A distance sensor on a robot's right side hangs from an upright 40 mm wide flat bar, and this part ties that bar to the edge of the 3 mm deck and keeps it square to the deck. From the deck's top edge, the deck has 3.5 mm holes 21 mm inboard at ±12 mm along the edge, and the bar, whose inner face is flush with the edge, has M3 fixings at ±8.5 mm, 10.5 and 27.5 mm above the deck. Bar and sensor weigh under 50 g; a controller case stands 32 mm inboard of the edge, the wheels reach farther out than the sensor and keep walls off it, and the yearly need is 300.

Two flat faces at a right angle, with almost no load, make this a bent sheet angle. I cut it by laser from 2.28 mm 5052-H32, which takes a 2.3 mm inside radius, and bend it once.

It is 40 mm wide, like the bar. The foot is 28 mm long: 7 mm beyond its screw holes, and 4 mm short of the controller case. The upright is 42 mm high and takes four screws in a 17 mm square, so the bar can't turn.

The lower pair of nuts decides how close the fold may come. A 6 mm washer at 10.5 mm height reaches down to 7.5 mm, and the bend ends at 4.6 mm, so the nuts seat on flat metal. The free corners are rounded to 3 mm for hands.

The part in CadQuery (millimetres):

```python
"""Ranger bracket."""

import cadquery as cq

CELL = 48
HALF = CELL / 2
PLATE, FLAT_WIDTH = 3.04, 40  # 3 mm flats come from 3.04 sheet
SHEET, BEND_RADIUS = 2.28, 2.3  # bent brackets
SCREW_HOLE = 3.5
SQUARE = 8.5
WHEEL_D = 100
AXLE_Z = WHEEL_D / 2
DECK_UNDER = AXLE_Z + HALF
DECK_TOP = DECK_UNDER + PLATE
RANGER_Z = 48
RANGER_FOOT = [(x, 21) for x in (-12, 12)]


def bent_angle(length, foot, upright):
    """A sheet angle along x: the foot's underside on z = 0 toward +y, the upright's back on y = 0."""
    return (
        cq.Workplane("YZ")
        .polyline([(0, 0), (foot, 0), (foot, SHEET), (SHEET, SHEET), (SHEET, upright), (0, upright)])
        .close()
        .extrude(length / 2, both=True)
        .edges(cq.selectors.NearestToPointSelector((0, SHEET, SHEET)))
        .fillet(BEND_RADIUS)
        .edges(cq.selectors.NearestToPointSelector((0, 0, 0)))
        .fillet(BEND_RADIUS + SHEET)
        .edges("(|Z and >Y) or (|Y and >Z)")
        .fillet(3)
    )


def bracket(length, foot, upright, in_foot, in_upright):
    """A bent angle with the screw holes of its two legs."""
    part = bent_angle(length, foot, upright)
    for plane, points in (("XY", in_foot), ("XZ", in_upright)):
        part = part.cut(cq.Workplane(plane).pushPoints(points).circle(SCREW_HOLE / 2).extrude(SHEET, both=True))
    return part


rise = RANGER_Z + CELL - DECK_TOP

result = bracket(FLAT_WIDTH, 28, 42, RANGER_FOOT, [(x, rise + z) for x in (-SQUARE, SQUARE) for z in (-SQUARE, SQUARE)])
```
